A robot arm's round base is open underneath for assembly. This part closes it against dust and splashes, and comes off for service. It carries no load except the squeeze of its gasket.

Heights are from the stand's flat top, on which the base stands:
- The base has a recess 209 mm across, with a shoulder 4 mm up. The shoulder runs in to 192 mm.
- Six M3 threads in that shoulder, evenly spaced on a 199 mm circle, take 4 mm of screw.
- Inside 192 mm lies a foam ring, 1.5 mm thick when free, in a step 1 mm deep. It must be squeezed level with the shoulder.
- Nothing may touch the stand, screw heads included.
- Indoors, wiped with cleaner. 200 a year.

The recess is 4 mm deep and must hold the plate and its screw heads. An M3 button head is 1.65 mm high, so a 2 mm plate leaves 0.35 mm over the stand. A 3 mm plate would push the heads into it.

A flat disc with six holes is a laser job, with no tool to pay for. I use 5052 sheet, which stands up to cleaner without paint. The disc is 208 mm across, 0.5 mm clear all round. The 3.4 mm holes take up the casting's tolerance. They lie outside the foam ring, so the screws need no seals of their own. M3 × 6 screws through 2 mm use the full 4 mm of thread.

The part in CadQuery (millimetres):

```python
"""Floor plate. z = 0 is its underside, 2 mm above the stand's top."""

import cadquery as cq

CLEAR = {2: 2.4, 2.5: 2.9, 3: 3.4, 4: 4.5, 5: 5.5, 6: 6.6}
FLOOR_D = 208
FLOOR_T = 2
FLOOR_PCD = 199
FLOOR_SCREW = (3, 6)

result = (
    cq.Workplane("XY")
    .circle(FLOOR_D / 2)
    .polarArray(FLOOR_PCD / 2, 0, 360, 6)
    .circle(CLEAR[FLOOR_SCREW[0]] / 2)
    .extrude(FLOOR_T)
)
```
